The friction disc of a motor's holding brake must turn with the shaft yet float along it. Design the hub that links them. The brake holds 18 N m.

On the shaft the hub has a seat of 24.99 mm, 11 mm long, between a 30 mm shoulder in front and a circlip behind. An 8 x 7 x 14 key stands 3 mm out of the seat and starts 1 mm from the circlip's end. The disc is 6 mm thick and begins 1.25 mm in front of the shoulder's face. Its lining starts at 60 mm across; everything inside that is yours to shape.

Behind the disc is a fixed plate with a 58 mm hole. Farther back a bearing, 47 mm across, stays on the shaft when a worn disc is changed, so the disc must pass over it. The hub is meshed by hand at assembly. We need 20,000 a year.

The disc's bore has to pass a 47 mm bearing, and the hub has to stay inside a 58 mm hole. Teeth fit between the two: 34 of module 1.5, with a root of 47.25 mm and a tip of 54 mm. A disc cut to match can keep its own teeth just outside 47 mm.

Many small teeth also spare the disc's resin. On the 51 mm pitch circle 18 N m is 706 N, or 21 N a tooth if they share it evenly. They are thinned by 0.1 mm so that the disc slides freely, and the 1 mm chamfers at both ends help to find the mesh by hand.

The hub is C45, turned from bar, with its keyway broached and the teeth hobbed, then blackened. The bore of 25.02 mm slides on the seat, and its 11 mm length fills the space between shoulder and circlip. The key's straight flank, 6 mm long, sees about 80 MPa, which C45 carries easily. Nearly 8 mm of metal remains over the keyway.

The model, in CadQuery:

```python
"""Brake hub."""

import math
import cadquery as cq

LEAD_IN = 0.5
HUB_KEY = (8, 7, 14)
HUB_MODULE = 1.5
HUB_TEETH = 34
HUB_L = 11
HUB_BORE = 25.02
HUB_BACKLASH = 0.1


def polar(radius, angle):
    return radius * math.cos(math.radians(angle)), radius * math.sin(math.radians(angle))


def slope(angle):
    return math.tan(math.radians(angle))


def toothed_outline(root_d, tip_d, thinning):
    """The hub's involute teeth, 20 degrees, thinned by that much on the pitch circle."""
    pitch_r = HUB_MODULE * HUB_TEETH / 2
    base_r = pitch_r * math.cos(math.radians(20))

    def half_angle(r):
        roll = math.acos(min(base_r / r, 1))
        return math.degrees((math.pi * HUB_MODULE / 2 - thinning) / (2 * pitch_r) + slope(20) - math.radians(20) - math.tan(roll) + roll)

    radii = (root_d / 2, (root_d / 2 + pitch_r) / 2 + 0.5, tip_d / 2)
    outline = cq.Workplane("XY").moveTo(*polar(radii[0], -half_angle(radii[0])))
    for k in range(HUB_TEETH):
        mid = 360 * k / HUB_TEETH
        up, down = ([polar(r, mid + way * half_angle(r)) for r in radii] for way in (-1, 1))
        outline = (
            outline.threePointArc(up[1], up[2])
            .lineTo(*down[2])
            .threePointArc(down[1], down[0])
            .lineTo(*polar(radii[0], mid + 360 / HUB_TEETH - half_angle(radii[0])))
        )
    return outline.close()


HUB_D, HUB_ROOT_D = HUB_MODULE * (HUB_TEETH + 2), HUB_MODULE * (HUB_TEETH - 2.5)
HUB_OUTSIDE = [(HUB_D / 2 - 1, 0), (HUB_D / 2, 1), (HUB_D / 2, HUB_L - 1), (HUB_D / 2 - 1, HUB_L)]
HUB_INSIDE = [(HUB_BORE / 2 + LEAD_IN, HUB_L), (HUB_BORE / 2, HUB_L - LEAD_IN), (HUB_BORE / 2, LEAD_IN), (HUB_BORE / 2 + LEAD_IN, 0)]
HUB_KEYWAY_W, HUB_KEYWAY_TO = HUB_KEY[0] + 0.02, HUB_BORE / 2 + 3.3

blank = cq.Workplane("XZ").polyline(HUB_OUTSIDE + HUB_INSIDE).close().revolve(360, (0, 0, 0), (0, 1, 0))
teeth = toothed_outline(HUB_ROOT_D, HUB_D + 0.2, HUB_BACKLASH).extrude(HUB_L)
keyway = cq.Workplane("XY").box(HUB_KEYWAY_TO, HUB_KEYWAY_W, HUB_L, centered=(False, True, False))

result = blank.intersect(teeth).cut(keyway)
```
